The housing of a pneumatic gripper guides two jaws and carries the levers that drive them. Datum: middle of its underside, x along the jaw travel, z up.

- Jaws: 15.4 mm wide, tops at z 9.5, reaching out to x ±42.8.
- They roll on 3.5 mm balls, centred at y ±8.1 and z 4.5 and put in from the ends, along two hardened rails, 79 x 5 x 5 mm, with race faces 17 mm apart and centred at z 4.5. The back rail must be adjustable for preload.
- Lever pivots: x ±17, z 18.5. Pins are 5.985 to 5.990 mm across and 24 mm long, with a 1.2 mm taper at each end; lever hubs are 7 mm wide. Levers sweep out to x ±31.3.
- A rod head 16.4 mm across moves up and down in the middle.
- Covers: a snap-in disc over each end of both pivots, 16.44 mm across and 4.4 mm thick, with barbs 16.9 mm across; below the rod head a plate, 33 x 16.5 x 1.2 mm, on M2 screws at (12, 5.6) and (-12, -5.6).
- The cylinder sits at z 38: four M4 on 35 x 26 mm, 4 mm dowels at (26, 11) and (-26, -11).
- Loads: 17.7 N m from each jaw, 510 N on each pivot.
- Room: 95 x 45 mm in plan. Coolant and chips.
- 500 a year.

The jaws' moment goes through the rails into thin lips, so I mill the housing from 7075-T6, whose yield strength is nearly twice that of 6061. It is hard-anodised against coolant.

The guide is 86 x 39 mm, just longer than the open jaws need. Its slot is 17 mm wide and 9.8 mm deep, which leaves 0.3 mm over the jaws. The rail pockets are undercut from the slot and leave a 1.9 mm lip below. The back pocket has 0.2 mm of extra room, and six M4 set screws from the back press that rail forward. M2 screws from below key both rails.

The lever room is 7.2 mm wide, so each hub has 0.1 mm on either side. The pivot holes are reamed to 5.97 H6 and grip the pins over about 7 mm in each wall. They and the dowel holes are plugged while the housing is anodised: a 0.03 mm hard coat would narrow them by 0.03 mm, and the H6 band is only 0.008 mm. The back hole ends in a shoulder with a 4.5 mm hole behind it, for driving the pin out. A 17 mm bore clears the rod head.

CAD program (FreeCAD, mm):

```python
"""Housing."""

import FreeCAD as App
import Part
from FreeCAD import Vector

LEAD, FINE_LEAD = 0.3, 0.2  # lead-in at the mouth of a hole or seat; of a thread or shallow seat
CORNER = 1.5  # chamfer of the upright edges
SHEET = 1.2  # thickness of the slot cover
TAP_DRILL = {2: 1.6, 4: 3.3, 5: 4.2}
M2_CLEAR = 2.8
M2_THREAD, M2_DRILLED = 4.6, 6
BODY_W = 64
BODY_D = 39.6
PANEL_DEPTH = 0.3
TIE_PITCH = (35, 26)
TIE_THREAD, TIE_DRILLED = 9, 11
DOWEL_PRESS_DEPTH = 7
DOWEL_PRESS_D = 3.98
DOWELS = [(26, 11), (-26, -11)]
HOUSING_W, HOUSING_D, HOUSING_H = BODY_W - 2 * PANEL_DEPTH, BODY_D - 2 * PANEL_DEPTH, 38
GUIDE_L, GUIDE_H, GUIDE_CHAMFER = 86, 15, 1
SLOT_W, SLOT_H, WALL_GROOVE_D = 17, 9.8, 3.6
PIVOT_X, PIVOT_Z = 17, 18.5
PIVOT_L = 24
PIVOT_PRESS_D = 5.97
DRIFT_D = 4.5  # through the pin's shoulder in the back wall: a drift pushes out pin and front cover
DISC_D = 16.5
DISC_EDGE = 0.1
DISC_T = 4.4
BARB_GROOVE_D, BARB_GROOVE_W = 17.3, 1
NICK_D, NICK_DEPTH = 3, 2.5  # to prise out the back covers
CLEVIS_BORE = 17
LEVER_ROOM_W, LEVER_ROOM_LEAD = 7.2, 0.5
LEVER_ROOM = [(63, 13), (58.2, 24.8), (38, 28.5)]  # length and height of its steps; the middle one nests the hubs in line with the pivot holes
COVER_L = 33
COVER_R = 3.1
COVER_PLAY = 0.25
COVER_SUNK = 0.1
COVER_SCREWS = [(12, 5.6), (-12, -5.6)]
BALL_Y = 8.1
BALL_Z = 4.5
RAIL_W = 5
RAIL_H = 5
RAIL_BED = 0.1  # play under the rail, which retaining compound fills
RAIL_POCKET_R, RAIL_POCKET_RUN = 8, 68
KEY_PITCH, KEY_D = (38.4, 23), 2  # set screws in the underside, which key the rails and clamp them against the pockets' roofs
GIB_XS = (-32.5, -23.5, -14.5, 14.5, 23.5, 32.5)
GIB_D = 4
GIB_ROOM = 0.2
UP = Vector(0, 0, 1)
DOWN = Vector(0, 0, -1)
FRONT = Vector(0, -1, 0)
BACK = Vector(0, 1, 0)


def corners(pitch):
    """The four places of a rectangular pattern."""
    return [(sx * pitch[0] / 2, sy * pitch[1] / 2) for sx, sy in ((1, 1), (-1, 1), (-1, -1), (1, -1))]


def hole(d, depth, point, outward):
    """A plain hole that goes into a face whose normal is outward."""
    return Part.makeCylinder(d / 2, depth, point, outward * -1)


def seat(d, depth, point, outward, lead=LEAD):
    """A flat-bottomed hole with a chamfered mouth."""
    mouth = Part.makeCone(d / 2 + lead, d / 2, lead, point, outward * -1)
    return hole(d, depth, point, outward).fuse(mouth).removeSplitter()


def tapped(size, thread, drilled, point, outward, lead=FINE_LEAD):
    drill = hole(TAP_DRILL[size], drilled, point, outward)
    return seat(size, thread, point, outward, lead).fuse(drill).removeSplitter()


def block_outline(width, depth, z=0):
    x, y = width / 2, depth / 2
    points = [
        (x, y - CORNER), (x - CORNER, y), (CORNER - x, y), (-x, y - CORNER),
        (-x, CORNER - y), (CORNER - x, -y), (x - CORNER, -y), (x, CORNER - y),
    ]
    points.append(points[0])
    return Part.Face(Part.makePolygon([Vector(px, py, z) for px, py in points]))


def rounded_block(length, width, height, r, centre):
    """A block with rounded upright edges; centre is that of its underside."""
    block = Part.makeBox(length, width, height, centre - Vector(length / 2, width / 2, 0))
    upright = [e for e in block.Edges if abs(e.Vertexes[0].Z - e.Vertexes[1].Z) > height / 2]
    return block.makeFillet(r, upright)


def round_ended_block(length, width, height):
    r = width / 2
    x = length / 2 - r
    outline = Part.Wire([
        Part.LineSegment(Vector(-x, -r, 0), Vector(x, -r, 0)).toShape(),
        Part.Arc(Vector(x, -r, 0), Vector(x + r, 0, 0), Vector(x, r, 0)).toShape(),
        Part.LineSegment(Vector(x, r, 0), Vector(-x, r, 0)).toShape(),
        Part.Arc(Vector(-x, r, 0), Vector(-x - r, 0, 0), Vector(-x, -r, 0)).toShape(),
    ])
    return Part.Face(outline).extrude(Vector(0, 0, height))


housing = block_outline(GUIDE_L, HOUSING_D).extrude(Vector(0, 0, GUIDE_H))
housing = housing.makeChamfer(GUIDE_CHAMFER, [e for e in housing.Edges if e.CenterOfMass.z < 0.01])
for x in (GUIDE_L / 2, -GUIDE_L / 2):
    diamond = [(x + CORNER, GUIDE_H), (x, GUIDE_H + CORNER), (x - CORNER, GUIDE_H), (x, GUIDE_H - CORNER), (x + CORNER, GUIDE_H)]
    profile = Part.Face(Part.makePolygon([Vector(px, -HOUSING_D / 2, pz) for px, pz in diamond]))
    housing = housing.cut(profile.extrude(Vector(0, HOUSING_D, 0)))
housing = housing.fuse(block_outline(HOUSING_W, HOUSING_D, GUIDE_H).extrude(Vector(0, 0, HOUSING_H - GUIDE_H)))
housing = housing.removeSplitter()

# Slot, ball grooves and rail pockets
housing = housing.cut(Part.makeBox(GUIDE_L, SLOT_W, SLOT_H, Vector(-GUIDE_L / 2, -SLOT_W / 2, 0)))
for y in (BALL_Y, -BALL_Y):
    housing = housing.cut(Part.makeCylinder(WALL_GROOVE_D / 2, GUIDE_L, Vector(-GUIDE_L / 2, y, BALL_Z), Vector(1, 0, 0)))
housing = housing.cut(rounded_block(
    RAIL_POCKET_RUN + 2 * RAIL_POCKET_R,
    SLOT_W + 2 * RAIL_W + GIB_ROOM,
    RAIL_H + RAIL_BED,
    RAIL_POCKET_R,
    Vector(0, GIB_ROOM / 2, BALL_Z - RAIL_H / 2 - RAIL_BED),
))
for x, y in corners(KEY_PITCH):
    housing = housing.cut(hole(KEY_D, BALL_Z, Vector(x, y, 0), DOWN))
for x in GIB_XS:
    housing = housing.cut(seat(GIB_D, (HOUSING_D - SLOT_W) / 2, Vector(x, HOUSING_D / 2, BALL_Z), BACK, FINE_LEAD))
housing = housing.removeSplitter()

# Room for the levers, the clevis and the slot cover
for length, height in LEVER_ROOM:
    housing = housing.cut(round_ended_block(length, LEVER_ROOM_W, height)).removeSplitter()
room_mouth = [
    e for e in housing.Edges
    if all(abs(v.Z - SLOT_H) < 0.001 and abs(v.Y) < LEVER_ROOM_W / 2 + 0.01 for v in e.Vertexes)
]
housing = housing.makeChamfer(LEVER_ROOM_LEAD, room_mouth)
housing = housing.cut(rounded_block(COVER_L + 2 * COVER_PLAY, SLOT_W, SLOT_H + SHEET + COVER_SUNK, COVER_R, Vector(0, 0, 0)))
housing = housing.removeSplitter()
for x, y in COVER_SCREWS:
    point = Vector(x, y, SLOT_H + SHEET + COVER_SUNK)
    housing = housing.cut(tapped(2, M2_THREAD, M2_DRILLED, point, DOWN, (M2_CLEAR - 2) / 2))
housing = housing.cut(seat(CLEVIS_BORE, HOUSING_H, Vector(0, 0, HOUSING_H), UP)).removeSplitter()
for x, y in corners(TIE_PITCH):
    housing = housing.cut(tapped(4, TIE_THREAD, TIE_DRILLED, Vector(x, y, HOUSING_H), UP))
for x, y in DOWELS:
    housing = housing.cut(seat(DOWEL_PRESS_D, DOWEL_PRESS_DEPTH, Vector(x, y, HOUSING_H), UP))

# Pivots and their covers
for outward in (FRONT, BACK):
    for x in (PIVOT_X, -PIVOT_X):
        point = Vector(x, 0, PIVOT_Z) + outward * (HOUSING_D / 2)
        housing = housing.cut(seat(DISC_D, DISC_T, point, outward, DISC_EDGE))
        housing = housing.cut(Part.makeCylinder(BARB_GROOVE_D / 2, BARB_GROOVE_W, point - outward * DISC_T, outward))
for x in (PIVOT_X, -PIVOT_X):
    point = Vector(x, DISC_T - HOUSING_D / 2, PIVOT_Z)
    housing = housing.cut(seat(PIVOT_PRESS_D, HOUSING_D / 2 - DISC_T + PIVOT_L / 2, point, FRONT))
    housing = housing.cut(hole(DRIFT_D, HOUSING_D, point, FRONT))
    housing = housing.cut(hole(NICK_D, NICK_DEPTH, Vector(x, HOUSING_D / 2, PIVOT_Z + DISC_D / 2), BACK))

result = housing.removeSplitter()
Part.show(result)
```
